Each of a gripper's two jaws needs a plate that hangs down from its carriage and carries two fingers. Origin: middle of the carriage's underside, y across the jaw. The carriage is 12.7 mm thick and has five 9 mm holes in a row, 70 mm apart. The fingers are bought, 56 × 40 mm and 153 mm long, at y = ±135, with their tops 94 mm down; each has two through holes for M6, 20 mm apart in y, 110 mm down. Closing on a carton, the jaw pushes with up to 990 N at the pads, 216 mm down. A toothed rack is screwed on end to the same face, 36 mm down, with an M6 thread in its end: at y = 90.5 on one jaw and −149.5 on the other. One part number for both jaws, please; 3,000 a year.

A flat plate does it: 320 × 130 mm, laser-cut from 19.05 mm 6061-T6, milled along its top edge and anodised. A laser's cut can lean by 0.3 mm across this thickness; against the carriage that would put the pads out by 0.3 × 216 / 19.05 = 3.4 mm, and tilt the rack as well. So the top edge is cut 2 mm over and milled square to the faces. The thickness comes from the top edge. The plate hangs on five M8 threads in that edge, 20 mm deep, and needs metal on both sides of them.

The pads' push bends the plate where it meets the carriage: 990 × 216 = 214,000 N·mm, over 320 × 19.05² / 6 = 19,400 mm³, is 11 MPa. The edge screws resist it at half the thickness, with about 4.5 kN each, well under their preload.

The fingers are held by two M6 threads each, 110 mm down. The plate runs on 20 mm below them, so that a finger leans on metal when the carton pushes back. Both rack holes, 6.6 mm, are in every plate; each jaw uses one, and left and right stay the same part.

The model, in CadQuery:

```python
"""Jaw plate, lying flat: x runs across the jaw (the brief's y), y up to the top edge at 0, z toward the carton."""

import math
import cadquery as cq

PITCH = {3: 0.5, 4: 0.7, 5: 0.8, 6: 1, 8: 1.25, 10: 1.5, 12: 1.75, 16: 2, 20: 2.5}
POINT = 140
THICK = 19.05
GUIDE_H = 28
JAW_HALF = 160
JAW_H = 130
JAW_HOLES = (-140, -70, 0, 70, 140)
FINGER_Y = 135
FINGER_HOLES = [(-10, 0), (10, 0)]
RACK_T = 15.875
RACK_PLAY = 0.2
JAW_PINION_Y = 120
JAW_PINION_R = 2 * 20 / 2
RACK_SCREW = -9.5
RACK_Z = -THICK - RACK_PLAY - RACK_T
RACK_YS = [side * JAW_PINION_Y - JAW_PINION_R for side in (1, -1)]  # their pitch lines, each in its jaw's frame


def point_of(d):
    return d / 2 / math.tan(math.radians(POINT / 2))


def tapped_hole(d, core, depth):
    """What a blind tapped hole takes away, from the origin down along -y."""
    deep = depth + 2.5 * PITCH[d]
    return (
        cq.Workplane("XY")
        .polyline([
            (0, 0),
            (d / 2, 0),
            (d / 2, -depth),
            (core / 2, -depth),
            (core / 2, -deep),
            (0, -deep - point_of(core)),
        ])
        .close()
        .revolve(360, (0, 0, 0), (0, 1, 0))
    )


fingers = [(y + u, 20 - JAW_H + v) for y in (-FINGER_Y, FINGER_Y) for u, v in FINGER_HOLES]
rack = [(y + RACK_SCREW, RACK_Z + RACK_T / 2 + THICK - GUIDE_H) for y in RACK_YS]

part = (
    cq.Workplane("XY", origin=(0, -JAW_H, 0))
    .box(2 * JAW_HALF, JAW_H, THICK, centered=(True, False, False))
    .faces(">Z").workplane(origin=(0, 0, THICK))
    .pushPoints(fingers).hole(6)
    .faces(">Z").workplane(origin=(0, 0, THICK))
    .pushPoints(rack).hole(6.6)
)

top = tapped_hole(8, 6.8, 20)
for x in JAW_HOLES:
    part = part.cut(top.translate((x, 0, THICK / 2)))

result = part
```
